Design the front of a shielded network jack, which guides an RJ45 plug, holds its latch against a 75 N pull and stops it 8.55 mm behind the face. From the middle of the 14.5 x 16 mm face, the port is 11.9 mm wide from 4.15 mm below to 2.7 mm above, with latch slots 6.3 and 4.06 mm wide reaching 6.05 and 7.2 mm below and a catch 2.4 mm back; eight contact tips 0.45 mm wide, at 1.02 mm pitch, come from behind and must rest about 4 to 5 mm above the middle. It sits in a metal frame with a hollow of 12.8 x 14.6 mm, closed 10.8 mm back by a wall 0.9 mm thick with two 1.8 mm holes, 4.25 mm either side and 5.12 mm below, and a window for the contacts, 10.2 mm wide from 3.8 mm below to 6.2 mm above. Three ledges run forward from the wall along each side of the hollow: two, which end 1.85 mm behind the face, reach in to 5.93 mm from the middle, at 2.45 to 3.5 mm below and 1.05 to 2.3 mm above, and one to 5.6 mm, at 4.05 to 5.05 mm above. These are their sizes at the wall; toward the face they taper by 0.5° a side. The piece must hold a 0.06 mm spring foot on floors 6.55 mm either side; 500,000 a year, indoors, flame class V-0.

The port must insulate the contacts and carry the latch's pull without cracking, so it is tough V-0 polycarbonate. The port and face draw forward; the comb, the catch's rear side and the room for the latch draw rearward. A two-plate mould therefore makes the piece without slides.

Two pegs of 1.7 mm pass through the frame's wall and are staked to heads of 2.4 mm. The program draws them staked; the mould makes them straight, without heads, and 0.6 x (2.4 / 1.7)² = 1.2 mm longer than the wall's rear face, to give the heads their plastic. At 75 N each peg sees 37.5 / 2.27 = 16.5 MPa. Beams beside the latch room lead a push on the plug straight to the wall.

Posts 1.15 mm thick, joined by a bridge, stop the plug. Upper arms, backed by the frame's upper ledges, guide it from above; the frame's other ledges guide its sides.

The comb's slots are 0.52 mm wide, 0.035 mm clear on each side of a tip, and flare to 0.72 mm to catch tips that arrive from behind. A sloping sill carries the tips' preload. Side pads overlap the spring feet by 0.03 mm and so clamp them.

CAD program (CadQuery, mm):

```python
"""Face insert."""

import math

import cadquery as cq

DRAFT = 0.5
LEAN = math.tan(math.radians(DRAFT))
GRIP = 0.03
PLAY = 0.05
FIT = 0.1
EDGE_R = 0.25
LAND = 0.25
LEAD_IN = 0.25
FACE_W, FACE_H, FACE_T, FACE_R = 14.5, 16, 1.2, 0.5
TOP = FACE_H / 2
PORT_W, PORT_FLOOR, PORT_ROOF, PORT_CHAMFER = 11.9, -4.15, 2.7, 0.1
SLOT_W, SHOULDER_Z, TAB_SLOT_W, TAB_SLOT_Z = 6.3, -6.05, 4.06, -7.2
CATCH_Y, PLUG_ROOM, THROAT_Y = 2.4, 6.15, 1.8  # the whole catch belongs to the face insert
PLUG_STOP_Y = CATCH_Y + PLUG_ROOM
PINS, PIN_PITCH = 8, 1.02
PIN_X = {pin: (pin - (PINS + 1) / 2) * PIN_PITCH for pin in range(1, PINS + 1)}
INSERT_T, RAIL_STEP_Y, RAIL_STEP = 1.15, 6.4, 0.1
POST_X, POST_Z, POST_FOOT_R, BRIDGE_Z = 5.25, -0.8, 0.6, (-2.2, -1.1)
BEAM_X, BEAM_TOP = 5.4, PORT_FLOOR - GRIP
ARM_X, ARM_H, ARM_END_Y = (5.1, 6.3), 1.4, 8.8
COMB_Y, COMB_Z, COMB_SLOT_W, COMB_MOUTH_W, SILL_Z = 2.7, 5.8, 0.52, 0.72, (3.75, 5.15)
PEG_D, PEG_HEAD_D, PEG_HEAD_H, PEGS = 1.7, 2.4, 0.6, [(4.25, -5.12), (-4.25, -5.12)]
PARTITION_Y = 10.8
PARTITION_T = 0.9
PARTITION_BACK_Y = PARTITION_Y + PARTITION_T
SHIELD_T = 0.06
SHIELD_Z = -0.7
SHIELD_X = 6.55  # floor of the pocket on which the insert clamps its foot
FOOT_H = 6


def across(y):
    """The plane across the jack at depth y. Sketches on it are in x and z; a negative amount extrudes rearward."""
    return cq.Workplane("XZ", origin=(0, y, 0))


def about(middle, size):
    return middle - size / 2, middle + size / 2


def both_sides(half):
    """A symmetric outline from its right half."""
    return half + [(-x, y) for x, y in reversed(half)]


def block(x, y, z):
    """A box between pairs of coordinates."""
    middle = (sum(x) / 2, sum(y) / 2, sum(z) / 2)
    return cq.Workplane("XY", origin=middle).box(abs(x[1] - x[0]), abs(y[1] - y[0]), abs(z[1] - z[0]))


def drafted(x, y, z):
    """A box between pairs of coordinates, its walls leaning in by the draft towards the rear."""
    return (
        cq.Workplane("ZX", origin=(sum(x) / 2, y[0], sum(z) / 2))
        .rect(z[1] - z[0], x[1] - x[0])
        .extrude(y[1] - y[0], taper=DRAFT)
    )


def nose_room():
    """The room between the rails for the plug's latch and nose."""
    length = PARTITION_Y - CATCH_Y
    spread = 2 * length * LEAN
    return (
        across(PARTITION_Y)
        .center(0, (BRIDGE_Z[0] - TOP) / 2)
        .rect(SLOT_W + spread, BRIDGE_Z[0] + TOP + spread)
        .extrude(length, taper=DRAFT)
    )


end_y, under, seat_z = PLUG_STOP_Y + INSERT_T, PORT_FLOOR - INSERT_T, PORT_FLOOR + RAIL_STEP
foot_x, comb_x = POST_X + POST_FOOT_R + GRIP, ARM_X[0] + FIT

# rail, which steps up to the plug's seat
rail_plan = (
    cq.Workplane("XY", origin=(0, 0, under - FIT))
    .polyline([
        (0, FACE_T),
        (PORT_W / 2 + (THROAT_Y - FACE_T) * LEAN, FACE_T),
        (PORT_W / 2 - (end_y - THROAT_Y) * LEAN, end_y),
        (0, end_y),
    ])
    .close()
    .extrude(seat_z - under + 2 * FIT)
)
insert = (
    cq.Workplane("YZ")
    .polyline([
        (FACE_T, PORT_FLOOR),
        (RAIL_STEP_Y - LAND, PORT_FLOOR + PLAY),
        (RAIL_STEP_Y, seat_z),
        (end_y, seat_z),
        (end_y, under + FIT),
        (FACE_T, under),
    ])
    .close()
    .extrude(PORT_W)
    .intersect(rail_plan)
)

# catch for the plug's latch, and the beam that leads a push on the plug to the partition
insert = insert.union(drafted((-BEAM_X, BEAM_X), (FACE_T, PARTITION_Y - PLAY), (TAB_SLOT_Z + FIT, BEAM_TOP)))

# post and bridge that stop the plug
post = (
    across(PLUG_STOP_Y)
    .polyline([
        (0, BEAM_TOP), (foot_x, BEAM_TOP), (foot_x, seat_z), (POST_X, seat_z), (POST_X, POST_Z),
        (SLOT_W / 2, POST_Z), (SLOT_W / 2, BRIDGE_Z[1]), (0, BRIDGE_Z[1]),
    ])
    .close()
    .extrude(-INSERT_T)
    .edges(cq.selectors.NearestToPointSelector((POST_X, PLUG_STOP_Y + INSERT_T / 2, seat_z)))
    .fillet(POST_FOOT_R)
    .edges("|Y and >Z")
    .fillet(EDGE_R)
)
insert = insert.union(post)

# arm that guides the plug
insert = insert.union(drafted(ARM_X, (FACE_T, ARM_END_Y), (PORT_ROOF, PORT_ROOF + ARM_H)))

# comb that guides the contacts' tips
comb = block((0, comb_x), (FACE_T, COMB_Y), (SILL_Z[0], COMB_Z))
comb_slot = (
    cq.Workplane("XY", origin=(0, 0, COMB_Z))
    .polyline(both_sides([
        (COMB_SLOT_W / 2, FACE_T),
        (COMB_SLOT_W / 2, COMB_Y - LEAD_IN),
        (COMB_MOUTH_W / 2, COMB_Y),
    ]))
    .close()
    .extrude(SILL_Z[0] - COMB_Z)
)
for x in PIN_X.values():
    comb = comb.cut(comb_slot.translate((x, 0, 0)))
insert = insert.union(comb)

# sill on which they press
sill = (
    cq.Workplane("YZ")
    .polyline([(FACE_T, PORT_ROOF), (COMB_Y, PORT_ROOF), (COMB_Y, SILL_Z[0]), (FACE_T, SILL_Z[1])])
    .close()
    .extrude(comb_x)
)
insert = insert.union(sill)

# lip that ties rail and arm together
insert = insert.union(block((PORT_W / 2, ARM_X[1]), (FACE_T, THROAT_Y), (under, PORT_ROOF + ARM_H)))

# pad that clamps the shield spring
insert = insert.union(
    block((ARM_X[1], SHIELD_X - SHIELD_T + GRIP), (FACE_T, THROAT_Y), about(SHIELD_Z, FOOT_H))
)

# face
face = across(0).rect(FACE_W, FACE_H).extrude(-FACE_T).edges("|Y").fillet(FACE_R)
insert = insert.union(face)

right_half = insert.intersect(block((0, FACE_W), (-1, PARTITION_BACK_Y), (-FACE_H, FACE_H)))
insert = right_half.union(right_half.mirror("YZ")).cut(nose_room())

# pegs that carry a pull on the plug into the body's partition, and their staked heads
peg_y = PARTITION_Y - PLAY
peg = (
    cq.Workplane("XY")
    .polyline([
        (0, peg_y),
        (PEG_D / 2, peg_y),
        (PEG_D / 2 - (PARTITION_BACK_Y - peg_y) * LEAN, PARTITION_BACK_Y),
        (PEG_HEAD_D / 2, PARTITION_BACK_Y),
        (PEG_HEAD_D / 2, PARTITION_BACK_Y + PEG_HEAD_H),
        (0, PARTITION_BACK_Y + PEG_HEAD_H),
    ])
    .close()
    .revolve(360, (0, 0, 0), (0, 1, 0))
)
for x, z in PEGS:
    insert = insert.union(peg.translate((x, 0, z)))

insert = insert.faces("<Y").edges().fillet(EDGE_R)
for width, low, depth in (
    (PORT_W, PORT_FLOOR, FACE_T),
    (SLOT_W, SHOULDER_Z, CATCH_Y),
    (TAB_SLOT_W, TAB_SLOT_Z, CATCH_Y),
):
    insert = insert.cut(block(about(0, width), (0, depth), (low, PORT_ROOF)))
port_edges = insert.faces("<Y").val().innerWires()[0].Edges()
insert = insert.newObject(port_edges).chamfer(PORT_CHAMFER)

result = insert
```
